- Holds the outer ring of a servo motor's front bearing in its housing, so that the shaft can't move rearward.
- Datum: bearing axis and the ring's rear face, z = 0, rearward positive; mm.
- Bearing: outer ring 80 outside, about 69.6 inside at the face. Seal and inner ring must stay free.
- Housing: boss face 99 across at z = −0.2, with four M4 threads on an 89.5 circle. Screws are 10 long, with heads 7 across and 4 high.
- A brake magnet with a 100 bore surrounds the keeper from z = 0. At z = 16 the bore narrows to 86.
- Load: 590 N from the shaft, plus a 9 kg rotor when the motor stands upright.
- Dry inside, warm. 10,000 a year.

A flat ring does the whole job. The bearing stands 0.2 proud of its boss, so the screws bend the plate slightly and keep it pressed on the ring.

The worst push is 590 + 88 = 680 N, or 170 N a screw, which is light for M4. Soft DC01 sheet 2.5 thick is pierced and blanked in one die, then zinc plated.

The bore of 70 covers the ring from its outside almost to its inner edge, and leaves the seal free. The outside is 99. The 4.5 holes let the plate shift by 0.25, less than the 0.5 between it and the brake magnet. Beyond each hole 2.5 mm of rim is left, as much as the sheet is thick, so the holes can be punched.

CAD program (CadQuery, mm):

```python
"""Bearing keeper. Traps the outer ring of the front bearing"""

import cadquery as cq

KEEPER_D, KEEPER_BORE, KEEPER_T, KEEPER_PCD = 99, 70, 2.5, 89.5

keeper = (
    cq.Workplane("XY")
    .circle(KEEPER_D / 2)
    .circle(KEEPER_BORE / 2)
    .extrude(KEEPER_T)
)
keeper = keeper.cut(
    cq.Workplane("XY")
    .polarArray(KEEPER_PCD / 2, 0, 360, 4)
    .circle(4.5 / 2)
    .extrude(KEEPER_T)
)

result = keeper
```
